- Job: keep the camera head of a 22 kg tracked pipe crawler off the ground when its nose drops over a step.
- Datum: middle of the hull's front edge, at its underside; x ahead, y sideways, z up.
- Seat on the hull: a flat face at z = 5, from x = -20 to 0 and 27 mm to each side, with M6 threads 14.5 mm deep at x = -10, y = ±15.
- The head hangs above and turns about a lengthwise axis, reaching down to z = 27 as it turns. Its front lamps reach x = 153.
- A camera at x = 118 looks straight down and must see the pipe's floor.
- The tracks begin 87 mm to each side; stay within x = 160.
- Worst load: twice the crawler's weight, 432 N, upward at the front edge.
- Sewage and grit. 150 a year.

The guard is a cantilever, 152 mm long from the hull's edge, that must take a hard knock and leave the camera's view open. A flat frame does both, so I cut it by laser from 5 mm plate, which fills the seat flush with the hull's underside.

The opening runs from x = 16 to 136 and 44 mm to each side, so the camera looks down through it. Bars 16 mm wide remain at the sides and front.

The weakest section is where the two arms part, about 41 mm of metal in all. There 432 N x 134 mm gives 58 N m, and over 172 mm³ that is about 340 MPa. 6061-T6 would yield at about 276 MPa; 7075-T6 holds to about 500. The front edge springs up some 20 mm, just less than the 22 mm between plate and turning head.

The frame widens from 54 mm at the hull to 120 mm, which leaves 27 mm to each track. Two M6 screws hold it. It is tumbled and anodised.

The part in CadQuery (millimetres):

```python
"""Guard. The hull's front edge, the brief's x = 0, is at x = 136 here; y and z are the brief's."""

import cadquery as cq

CLEAR = {2: 2.4, 2.5: 2.9, 3: 3.4, 4: 4.5, 5: 5.5, 6: 6.6}  # ISO 273 clearance holes
NOSE_Y = 27
GUARD_T, GUARD_BAR, GUARD_X, GUARD_Y, GUARD_ROOT, GUARD_SCREWS = 5, 16, 288, 60, 116, [(126, -15), (126, 15)]


def prism(corners, height):
    """Extrudes a plan along Z, its upright edges rounded by each corner's radius."""
    body = cq.Workplane("XY").polyline([(x, y) for x, y, r in corners]).close().extrude(height)
    for x, y, r in corners:
        body = body.edges(cq.selectors.NearestToPointSelector((x, y, height / 2))).fillet(r)
    return body


def plan_of(half):
    """Corners of the -y half, rear to front, and their mirror image."""
    return [*half, *[(x, -y, r) for x, y, r in reversed(half)]]


guard = prism(plan_of([(GUARD_ROOT + 0.5, -NOSE_Y, 3), (142, -NOSE_Y, 12), (185, -GUARD_Y, 20), (GUARD_X, -GUARD_Y, 12)]), GUARD_T)
window = prism(plan_of([(152, -14, 6), (191, GUARD_BAR - GUARD_Y, 12), (GUARD_X - GUARD_BAR, GUARD_BAR - GUARD_Y, 6)]), GUARD_T)
screws = cq.Workplane("XY").pushPoints(GUARD_SCREWS).circle(CLEAR[6] / 2).extrude(GUARD_T)

result = guard.cut(window).cut(screws)
```
